On a robotic mower each blade comes off by hand. This part centres the blade and houses the two latches that hold it to the motor's shaft, at 3,400 rpm in wet grass.

Datum: the shaft's axis and the blade's upper face, z up.
- Blade: 2 mm thick, with a 48 mm bore; it must sit without play.
- A steel driver has its plate's underside at z = 9.3 and two 9 mm legs at x = ±30, which reach down to the blade. Screws clamp the blade to them, and they carry the torque.
- Two latches of 1.5 mm sheet slide along y, undersides at z = 7.6, and reach x = 11 to one side. Each has a tab 14 mm wide, bent down, with its outer face at y = 36. Fingers push it in by 2.5 mm, where it must stop.
- Each latch has a spring, 4 mm across and 12.1 long as fitted, at z = 4.1, pressing on the tab's inner face.
- The 10 mm shaft ends at z = 1.
- Nothing may hang below z = -6.

Because the driver's legs take torque and clamping, this part only locates and guides. That suits a moulding, which forms all the guides at once. Glass-filled PA6 is tough and stiff enough to hold them.

A round well, 47.5 mm across, enters the blade's bore, and six small ribs on it are crushed as the blade is pressed on, so no play remains. The well's floor is low enough to clear the shaft's end, and its underside stays 3.5 mm below the datum.

One leg stands in a round 9.06 mm hole; the other has a slot 0.8 mm longer, as moulded centres 60 mm apart vary. The tabs' openings are 4 mm long: 1.5 of sheet and 2.5 of travel, so their ends are the stops. The springs bear on walls at y = 22.4, which leaves them 12.1 mm. Ledges under the latches and the driver above give the 1.5 mm sheet 1.8 mm of height, and side rails guide it.

The part in CadQuery (millimetres):

```python
"""Blade hub. It centres the blade on the driver's legs, and houses the two latches and their springs. Here z = 0 is the cutting plane, 6 mm below the blade's upper face."""

import math
import cadquery as cq

RIB = 2.4
DRAFT = 1
RIB_DRAFT = 0.7
BLADE_T = 2
BLADE_DISH = (107, 52, 4)  # between these radii the blade rises so far to its flat centre
BLADE_SCREW_R = 30
BLADE_BORE = 48
BLADE_SEAT = BLADE_DISH[2] + BLADE_T  # this and the next heights count from the cutting plane
LATCH_Z, LATCH_T, LATCH_TAB, LATCH_TRAVEL, LATCH_WALL = 13.6, 1.5, (36, 14, 1), 2.5, 22.4  # tab: outer face's radius, width and lower end; the wall that its spring stands on
DRIVER_Z = LATCH_Z + LATCH_T + 0.2
DRIVER_LEG = 9
DRIVER_SLOT = 0.8  # one leg stands in a round hole of the hub, the other in a slot that is so much longer


def slope(degrees):
    return math.tan(math.radians(degrees))


def level(z, x=0):
    """A workplane at this height, centred on x."""
    return cq.Workplane("XY", origin=(x, 0, z))


def turned(profile):
    """A profile (radius, z) turned about z."""
    return cq.Workplane("XZ").polyline(profile).close().revolve(360, (0, 0, 0), (0, 1, 0))


(outer, width, _), r, seat = LATCH_TAB, BLADE_BORE / 2, BLADE_SEAT
face, floor, top, ledge, fit = seat - 3.5, seat - 1.1, seat + 2, LATCH_Z - 0.1, DRIVER_LEG + 0.06

body = turned([(0, face), (4.5, face), (5, face + 0.5), (6, face + 0.5), (6.5, face), (r - 1.5, face), (r - 0.3, face + 1.4), (r - 0.25, seat), (48, seat), (47.9, top + 3), (46.1, top + 3), (46, top), (r - 2.4, top), (r - 2.6, floor), (0, floor)])

# the blade's seat, which the ribs keep clear of
blade_room = turned([(r - 1, face), (r + 9, face), (r + 9, seat + 0.5), (r - 1, seat + 0.5)])

# a rail and a ledge for each latch
rails = level(floor - 1).rarray(2 * 12.3, 1, 2, 1).rect(RIB, 2 * (LATCH_WALL + 1)).extrude(DRIVER_Z - floor + 1, taper=RIB_DRAFT).cut(blade_room)
ledges = level(floor - 1).rarray(2 * 8, 1, 2, 1).rect(2, 2 * (LATCH_WALL - 1)).extrude(ledge - floor + 1, taper=RIB_DRAFT)

# its spring's trough
walls = level(floor - 1).rarray(1, 2 * (LATCH_WALL - 1.15), 1, 2).rect(2 * 12.3, RIB).extrude(ledge - floor + 1, taper=RIB_DRAFT).cut(blade_room)
troughs = level(seat + 1).rarray(2 * 3.3, LATCH_WALL - 1 + 31, 2, 2).rect(2, 31 - (LATCH_WALL - 1)).extrude(ledge - seat - 1, taper=RIB_DRAFT)
body = body.union(rails).union(ledges).union(walls).union(troughs)

tabs = level(seat - 1).rarray(1, 2 * outer - LATCH_T - LATCH_TRAVEL, 1, 2).rect(width + 0.4, LATCH_T + LATCH_TRAVEL).extrude(top - seat + 2)
body = body.cut(tabs)

# the well's floor and the rim
body = body.edges().filter(
    lambda e: abs(e.Center().z - floor) < 0.01
    or (e.geomType() == "CIRCLE" and abs(e.radius() - 46) < 0.01)
).fillet(0.8)

body = body.cut(level(seat - 1, -BLADE_SCREW_R).circle(fit / 2).extrude(top - seat + 2))
body = body.cut(level(seat - 1, BLADE_SCREW_R).slot2D(fit + DRIVER_SLOT, fit).extrude(top - seat + 2))

# lead-ins for the legs
wide = fit + 2 * 0.7 * slope(30)
body = body.cut(level(top - 0.6, -BLADE_SCREW_R).circle(fit / 2).workplane(offset=0.7).circle(wide / 2).loft(ruled=True))
body = body.cut(level(top - 0.6, BLADE_SCREW_R).slot2D(fit + DRIVER_SLOT, fit).workplane(offset=0.7).slot2D(wide + DRIVER_SLOT, wide).loft(ruled=True))

# crush ribs leave the blade no play
high = seat - face - 1.5
crush_rib = cq.Solid.makeCone(1.9 / 2, 1.9 / 2 - high * slope(DRAFT), high, cq.Vector(0, 0, seat), cq.Vector(0, 0, -1))
body = body.union(cq.Workplane("XY").polarArray(r - 0.9, 30, 360, 6).eachpoint(crush_rib), clean=False)

result = body
```
